We need 200,000 shields a year for a USB 2.0 Type-A socket. The part guides and holds the plug, joins the shields and ties the socket to its board.

Datum: centre of the mouth; y inward, x across the narrow way, mm. The opening is 5.12 × 12.5 for a plug of 4.5 × 12.0. With the plug home, its broad faces have holes at z ±3, about 3 inside the mouth.

The insulator's base, 5.16 × 12.54, fills y 8.88 to 13.2 and must not come out. Its foot, 7.6 wide, passes through the −x side from y 11.2 to reach the board. Its tongue stands 0.64 off the +x wall, with 0.4 deep grooves at z ±3.

The board's face is at x −2.86 and it is 1.2 thick, with plated slots 1.8 × 0.9 at y 11.75, z ±4.8.

Plug force: 35 N at most in, 10 N at least out. Snag pull: 50 N. Life: 1,500 matings.

Walls that must also be springs call for hard phosphor bronze strip, 0.3 mm thick, stamped in a progressive die and nickel plated.

Two fingers in each broad wall drop into the plug's holes. They reach 0.98 mm into the port, and a central plug lifts them 0.67 mm. At constant width over 7 mm they would see 680 MPa; tapered from 3.8 to 1.2 mm they see about 520 MPa. The holding flank is steeper, at 50°, than the entry at 39°, so the plug goes in more easily than it comes out.

A spring in each narrow wall keeps the shields joined. It is rooted near the mouth, so the plug slides along it and cannot catch its end.

The floor stops at y = 11.2 to let the insulator's foot through, and closes in a seam with two dovetails. Two locks, 2.6 mm wide, fold behind the base. Two legs, 1 mm wide, go through the board's slots for soldering.

CAD program (FreeCAD, mm):

```python
"""Shell."""

import math
import FreeCAD as App
import Part
from FreeCAD import Vector

PORT_W = 5.12
PORT_H = 12.5
SOCKET_L = 13.2
SHELL_T, SHELL_R = 0.3, 0.6
SHELL_W, SHELL_H = PORT_W + 2 * SHELL_T, PORT_H + 2 * SHELL_T
SHELL_L, FLOOR_L = SOCKET_L - SHELL_R, 11.2
FINGER_Z, FINGER_ROOT, FINGER_NECK, FINGER_W, CROWN_W = 3, 10, 4.6, 3.8, 1.2
FINGER_PATH = [(0, FINGER_NECK), (0, 4.07), (1.27, 3), (0.15, 1.6)]  # (inward from the wall, y): a steep holding flank, the crown, a flatter entry
SLIT, SLIT_R, SLIT_Y, BAND = 0.3, 0.1, 0.7, 1.4
SPRING_W, SPRING_ROOT, SPRING_END = 1.8, 1.2, 8.7
SPRING_PATH = [(0, SPRING_ROOT), (0, 1.5), (0.6, 7.6), (0.35, 8.3)]  # (inward from the wall, y)
LEG_W, LEG_Z, LOCK_W, LOCK_L = 1, 4.8, 2.6, 1.5
DOVETAIL_Y, DOVETAIL_NECK, DOVETAIL_W, DOVETAIL_H, SEAM_GAP = (2, 6), 1.2, 1.6, 0.7, 0.04
WALL_X, WALL_Z = (PORT_W + SHELL_T) / 2, (PORT_H + SHELL_T) / 2  # the middle of its walls
NOTCH_X, LEG_Y = SHELL_R + SLIT - PORT_W / 2, FLOOR_L + SHELL_R + SHELL_T / 2
FINGER_SLIT = [(FINGER_NECK, CROWN_W / 2), (FINGER_ROOT, FINGER_W / 2), (FINGER_ROOT, FINGER_W / 2 + SLIT),
               (BAND, FINGER_W / 2 + SLIT), (SLIT_Y, CROWN_W / 2 + SLIT)]
LOCK_END = SHELL_L + LOCK_L + (math.pi / 2 - 1) * (SHELL_R + SHELL_T / 2)  # before it is folded
BOARD_T = 1.2
BOARD_X = -SHELL_W / 2 - BOARD_T
LEAD_END = BOARD_X - 0.8
LEG_PATH = [(-WALL_X, FLOOR_L - SLIT), (-WALL_X, LEG_Y), (LEAD_END, LEG_Y)]


def both_sides(half):
    """A symmetric outline from its upper half."""
    return half + [(u, -v) for u, v in reversed(half)]


def block(xs, ys, zs):
    """A box between three pairs of limits."""
    size = [b - a for a, b in (xs, ys, zs)]
    return Part.makeBox(*size, Vector(xs[0], ys[0], zs[0]))


def edges_along(shape, axis):
    """The straight edges of a prism that run along an axis."""
    return [e for e in shape.Edges if abs(e.tangentAt(e.FirstParameter).dot(axis)) > 0.9999]


def rounded_block(width, height, radius):
    """A block as long as the shell, with its long edges rounded."""
    body = block((-width / 2, width / 2), (0, SHELL_L), (-height / 2, height / 2))
    return body.makeFillet(radius, edges_along(body, Vector(0, 1, 0)))


def to_yz(shape):
    """Turn a shape from the XY plane to the YZ plane."""
    return shape.rotated(Vector(0, 0, 0), Vector(1, 1, 1), 120)


def trace(path, line_width, radius):
    """The face of a line of even width, with its corners rounded to a radius along the middle."""
    points = [Vector(p[0], p[1], 0) for p in path]
    ways = [(b - a).normalize() for a, b in zip(points, points[1:])]
    # Points of the middle line with their tangents: the ends, and three for each bend
    middle = [(points[0], ways[0])]
    for corner, a, b in zip(points[1:], ways, ways[1:]):
        half = a.getAngle(b) / 2
        reach = radius * math.tan(half)
        apex = corner + (b - a).normalize() * (radius / math.cos(half) - radius)
        middle += [(corner - a * reach, a), (apex, (a + b).normalize()), (corner + b * reach, b)]
    middle.append((points[-1], ways[-1]))

    left, right = [[Vector(p.x - s * t.y, p.y + s * t.x, 0) for p, t in middle]
                   for s in (line_width / 2, -line_width / 2)]
    right.reverse()
    outline = []
    for side, other in ((left, right), (right, left)):
        for i in range(1, len(side) - 1, 3):
            outline.append(Part.LineSegment(side[i - 1], side[i]))
            outline.append(Part.Arc(side[i], side[i + 1], side[i + 2]))
        outline.append(Part.LineSegment(side[-2], side[-1]))
        outline.append(Part.LineSegment(side[-1], other[0]))
    return Part.Face(Part.Wire([curve.toShape() for curve in outline]))


def strip(path, thickness, radius, width):
    """Bent strip along its middle line."""
    face = trace(path, thickness, radius + thickness / 2)
    return face.translated(Vector(0, 0, -width / 2)).extrude(Vector(0, 0, width))


def seam_line():
    """The dovetailed seam of the shell's floor, as (y, z)."""
    h, neck, head = DOVETAIL_H / 2, DOVETAIL_NECK / 2, DOVETAIL_W / 2
    tails = [p for y in DOVETAIL_Y for p in ((y - neck, -h), (y - head, h), (y + head, h), (y + neck, -h))]
    return [(-SLIT, -h), *tails, (FLOOR_L + SLIT, -h)]


locked = True

port = rounded_block(PORT_W, PORT_H, SHELL_R)
shell = rounded_block(SHELL_W, SHELL_H, SHELL_R + SHELL_T).cut(port)
# The floor ends short, as a stop for the insulator's foot, and closes in a seam
shell = shell.cut(block((-SHELL_W, NOTCH_X), (FLOOR_L, SHELL_L), (-SHELL_H, SHELL_H)))
shell = shell.cut(to_yz(trace(seam_line(), SEAM_GAP, SHELL_T / 2).extrude(Vector(0, 0, -SHELL_W))))

for way in (1, -1):
    # Tapered fingers in roof and floor catch the edges of the plug's holes, and draw it home
    corners = [Vector(-SHELL_W, y, way * FINGER_Z + v) for y, v in both_sides(FINGER_SLIT)]
    slit = Part.Face(Part.makePolygon(corners + corners[:1])).extrude(Vector(2 * SHELL_W, 0, 0))
    root_edges = [e for e in edges_along(slit, Vector(1, 0, 0))
                  if abs(e.Vertexes[0].Y - FINGER_ROOT) < 1e-4]
    shell = shell.cut(slit.makeFillet(SLIT_R, root_edges))
    for wall in (1, -1):
        finger = [(wall * (WALL_X - u), y) for u, y in FINGER_PATH]
        shell = shell.fuse(
            strip(finger, SHELL_T, SHELL_R, CROWN_W).translated(Vector(0, 0, way * FINGER_Z))
        )
    # A spring in each narrow wall presses on the plug and joins the shields
    y, z = SOCKET_L + SHELL_T / 2, way * WALL_Z
    shell = shell.cut(
        block((-SPRING_W / 2 - SLIT, SPRING_W / 2 + SLIT), (SPRING_ROOT, SPRING_END), (z - SHELL_T, z + SHELL_T))
    )
    spring = [(v, way * (WALL_Z - u)) for u, v in SPRING_PATH]
    shell = shell.fuse(to_yz(strip(spring, SHELL_T, SHELL_R, SPRING_W)))
    # Solder leg, and the lock that is folded behind the insulator
    shell = shell.fuse(
        strip(LEG_PATH, SHELL_T, SHELL_R, LEG_W).translated(Vector(0, 0, way * LEG_Z))
    )
    if locked:
        lock = to_yz(strip([(FLOOR_L, z), (y, z), (y, z - way * LOCK_L)], SHELL_T, SHELL_R, LOCK_W))
    else:
        lock = block((-LOCK_W / 2, LOCK_W / 2), (FLOOR_L, LOCK_END), (z - SHELL_T / 2, z + SHELL_T / 2))
    shell = shell.fuse(lock)

result = shell.removeSplitter()
Part.show(result)
```
